A prosthetic thumb is swung by hand about a 3 mm shaft and has to click into two settings 50° apart, each holding at least 0.75 N m. The thumb's root carries two spring-loaded steel balls of 4.5 mm on a radius of 8.3 mm, at -50° and 65° in the first setting and at 0° and 115° in the second, which stand out 1.5 mm when free and press with 36 to 60 N over that stroke. What they click into sits on the shaft in a round recess of 22.8 mm, with 1.5 mm between the hand's wall and the balls' housings, and may lean on a nylon key on that wall that fills the sector from 142 to 215° between radii of 3.9 and 10.7 mm; 100 a year, in sweat.

The balls press on one small edge for years, so nylon would wear; I use hard 301 stainless strip, 1.21 mm thick, laser-cut and tumbled.

Two balls and two settings make four holes, at -50, 0, 65 and 115°. Their size sets the hold. In a 3.6 mm hole a 4.5 mm ball sinks 0.9 mm and touches the edge at a slope of 1.8 / 1.35 = 1.33. Its spring is then compressed by 0.3 mm and gives 41 N, so the pair holds 2 × 41 × 1.33 × 8.3 mm = 0.9 N m, above the 0.75 asked. The ball stays 0.3 mm short of the wall behind.

The disc is 22.2 mm across, which leaves 1 mm outside the holes. A sector is cut away down to a 7 mm hub and slides over the nylon key. The key takes about 125 N on 8 mm², or 15 MPa. The 3.2 mm bore centres the plate on the shaft. As the key pushes back on one side only, the shaft also takes up to 180 N there, or 50 MPa on 3 × 1.21 mm, which the steel bears easily.

CAD program (build123d, mm):

```python
"""Detent plate. Two clicks, opposed and beside the index finger. Each holds 0.9 N m without friction, more than a full grip on the thumb's first segment asks"""

from math import cos, radians, sin
from build123d import *

FIT = 0.2  # the keyway's point lies so far beyond the shaft's axis, which leaves 0.12 mm beside each flank of the key
SWIVEL_TRAVEL = 50
DETENT_R = 8.3
DETENT_AT = (-50, 65)
DETENT_HOLE = 3.6
DETENT_D, DETENT_T, DETENT_BORE, DETENT_HUB, DETENT_KEY = 22.2, 1.21, 3.2, 7, (142, 215)  # the plate, and the sector in which the shell's key lies


def polar(r, angle):
    return r * cos(radians(angle)), r * sin(radians(angle))


def detent_key(inner, outer, play=0):
    """A sector on the pocket's back wall, or its keyway. The detent plate slides onto it as the thumb goes in."""
    start, end = DETENT_KEY
    with BuildSketch(mode=Mode.PRIVATE) as key:
        with Locations(polar(-play, (start + end) / 2)):
            Polygon((0, 0), polar(2 * outer, start), polar(2 * outer, end), align=None)
        Circle(outer, mode=Mode.INTERSECT)
        Circle(inner, mode=Mode.SUBTRACT)
    return key.sketch


keyway = detent_key(DETENT_HUB / 2, DETENT_D, FIT)
with BuildPart() as plate:
    with BuildSketch():
        Circle(DETENT_D / 2)
        add(keyway, mode=Mode.SUBTRACT)
    extrude(amount=DETENT_T)
    Hole(DETENT_BORE / 2)
    with Locations(*(polar(DETENT_R, angle + click) for angle in DETENT_AT for click in (0, SWIVEL_TRAVEL))):
        Hole(DETENT_HOLE / 2)

result = plate.part
```
